Under each motor of a spraying drone a nozzle hangs from a flexible rubber root. A stiff link is needed between the root and the nozzle's valve.

- Root: grips the top 25 mm of a 16 mm round. Inside it has a ring, 14 mm across and 3 mm wide, that starts 4 mm below the link's top end.
- Valve: socket 16.1 mm across and 14 mm deep in a 21 mm collar, with a 3.2 mm cross hole for an M3 x 6 screw, 7 mm above the socket's floor.
- An 8 mm hose runs down through the link into the valve.
- The root bends when the nozzle is knocked; at least 30 mm must stay free between it and the valve.
- Load: 5 bar over the hose's section pushes the valve off with 25 N. Valve and nozzles weigh about 0.1 kg.
- Crop chemicals, washing. 1,600 a year.

Root and valve take up 25 and 14 mm of length. At 74 mm the tube leaves 35 mm free between them.

Standard round tube, 16 mm outside and 10 mm inside, does the rest. The hose has 1 mm of room all round, but only 0.5 mm at the valve's screw, whose tip ends 4.5 mm from the axis; an 8 mm long screw would press into the hose. The 3 mm wall matters at the valve, because the M3 screw threads straight into it, six turns deep, and no nut has to fit beside the hose.

A groove 3 mm wide and 14 mm across its floor, 4 mm from the top end, takes the root's ring. It leaves 2 mm of wall. With 25 N to hold, that 1 mm step is ample, and the rubber can be stretched off again for repair.

6063-T6 is the usual alloy for such tube and anodises well against the chemicals. The piece is sawn, grooved, and drilled and tapped in a jig.

The part in OpenSCAD (millimetres):

```openscad
// Stalk tube, upright, its lower end on z = 0.
// STALK_Z (the tube's ends) and the -45 in STALK_GROOVE (the groove's lower flank) are heights from the top of the rubber root.

$fn = 96;

STALK_D = 16;
STALK_WALL = 3;
STALK_Z = [-38, -112];
STALK_GROOVE = [14, 3, -45];  // diameter, width, lower flank
VALVE_SCREW = 7;

module sleeve(outside, bore, length) {
    linear_extrude(length)
        difference() {
            circle(d = outside);
            circle(d = bore);
        }
}

difference() {
    sleeve(STALK_D, STALK_D - 2 * STALK_WALL, STALK_Z[0] - STALK_Z[1]);
    translate([0, 0, STALK_GROOVE[2] - STALK_Z[1]])
        sleeve(STALK_D + 2, STALK_GROOVE[0], STALK_GROOVE[1]);
    translate([0, 0, VALVE_SCREW])
        rotate([-90, 0, 0])
            cylinder(d = 3, h = STALK_D);  // M3
}
```
